A 10x10 mm processor giving off 1.6 W sits at (0,7) on a pocket camera's main board, its top at z=17.4, and would make a hot spot on the touch screen, whose back is at z=18.75; this part has to spread that heat sideways (x right, y up from the body's centre seen from behind, z rearward from its front face). It rests on four lugs at z=17.8 under 1.6 mm screws with 0.3 high heads at (27.4,±14.9), (-22.5,16.6) and (-19.5,-16.6), in a body 59.5x38 inside, and a soft pad fills the gap to the processor. Metal must stay off the radio, at x above 11 between y=-12.7 and 12.7, off a 13 mm wide space for the screen's cable at x=0 below y=-10, and off four 3.5 wide hooks: one at y=6.8 that bends in to x=-28.2, two at x=25.6 and -11.5 that bend in to y=17.5, and one at x=-14 that bends in to y=-17.5; make 100,000 a year.

Heat has to run along a thin sheet, so conductivity decides: nearly pure aluminium, 1050-H14, at about 220 W/mK. It is 0.4 mm thick. From the processor out to a 20 mm radius the drop is 1.6 × ln(20/5.6)/(2π × 220 × 0.0004) = 3.7 K for a full disc, but more here: the sheet ends 10 mm above the processor's middle and 11 mm to its right, which leaves about half the circle beyond a 10 mm radius. That makes 1.6 × (ln(10/5.6) + 2 × ln(20/10))/(2π × 220 × 0.0004) = 5.7 K.

The thickness leaves 0.55 mm of air before the screen and 0.25 over the screw heads. That air keeps the metal off the screen but doesn't stop the heat: over the sheet's 1400 mm² it drops only about 15 K for each watt that crosses, so the screen still warms, though over a wide area and not in one spot.

The outline fills the body except for the radio, the cable, a notch for the side hook and 1.9 mm along the top and bottom, where the other hooks bend in. Ears reach out to the four screws, with 1.9 mm holes and at least 1.25 mm of metal round them. Corners are rounded to 0.7. Holes and outline are punched together in one compound die, so the piece stays flat and needs no bending.

The part in OpenSCAD (millimetres):

```openscad
// Heat spreader. x and y are the body's; z = 0 is the underside, which lies on the lugs at the body's z = 17.8.

$fn = 96;

LENS_X = -16;
SPREADER_T = 0.4;
CLEAR = 1.9;
EAR = 2.2;
RIGHT_POSTS = [[27.4, -14.9], [27.4, 14.9]];
LEFT_POSTS = [[-22.5, 16.6], [-19.5, -16.6]];
CORE_SCREWS = concat(RIGHT_POSTS, LEFT_POSTS);
BOARD_X = 28.4;
BOARD_Y = 17.1;
BOARD_R = 0.7;
HOOK_ROOM = 0.9;
REAR_FLEX = [0, -13];
LEFT_HOOK = 6.8;
HOOK_W = 3.5;
eps = 0.1;

function span(middle, size) = [middle - size / 2, middle + size / 2];

// The board's outline, cut back over the radio and round the rear screen's flex:
// an ear at each screw, a notch for the side hook to bend into.
module spreader_outline() {
    right = RIGHT_POSTS[1].x;
    y = RIGHT_POSTS[1].y;
    top = LEFT_POSTS[0];
    low = LEFT_POSTS[1];
    top_end = LENS_X + EAR;
    notch = BOARD_X - HOOK_ROOM;
    half = HOOK_W / 2 + 0.5;
    radio = 11;
    flex = span(REAR_FLEX.x, 13);

    polygon([
        [right + EAR, -BOARD_Y], [right + EAR, EAR - y],
        [radio, EAR - y], [radio, y - EAR],
        [right + EAR, y - EAR], [right + EAR, BOARD_Y],
        [top_end, BOARD_Y], [top_end, top.y + EAR],
        [top.x - EAR, top.y + EAR], [top.x - EAR, BOARD_Y],
        [-BOARD_X, BOARD_Y],
        [-BOARD_X, LEFT_HOOK + half + HOOK_ROOM], [-notch, LEFT_HOOK + half],
        [-notch, LEFT_HOOK - half], [-BOARD_X, LEFT_HOOK - half - HOOK_ROOM],
        [-BOARD_X, -BOARD_Y],
        [low.x - EAR, -BOARD_Y], [low.x - EAR, low.y - EAR],
        [low.x + EAR, low.y - EAR], [low.x + EAR, -BOARD_Y],
        [flex[0], -BOARD_Y], [flex[0], REAR_FLEX.y + 3],
        [flex[1], REAR_FLEX.y + 3], [flex[1], -BOARD_Y]
    ]);
}

// Rounds every corner, outer ones first, then inner ones.
module rounded(r) {
    offset(r = -r) offset(delta = r)
        offset(r = r) offset(delta = -r)
            children();
}

module spreader() {
    difference() {
        linear_extrude(SPREADER_T)
            rounded(BOARD_R)
                spreader_outline();

        for (p = CORE_SCREWS)
            translate([p.x, p.y, -eps])
                cylinder(d = CLEAR, h = SPREADER_T + 2 * eps);
    }
}

spreader();
```
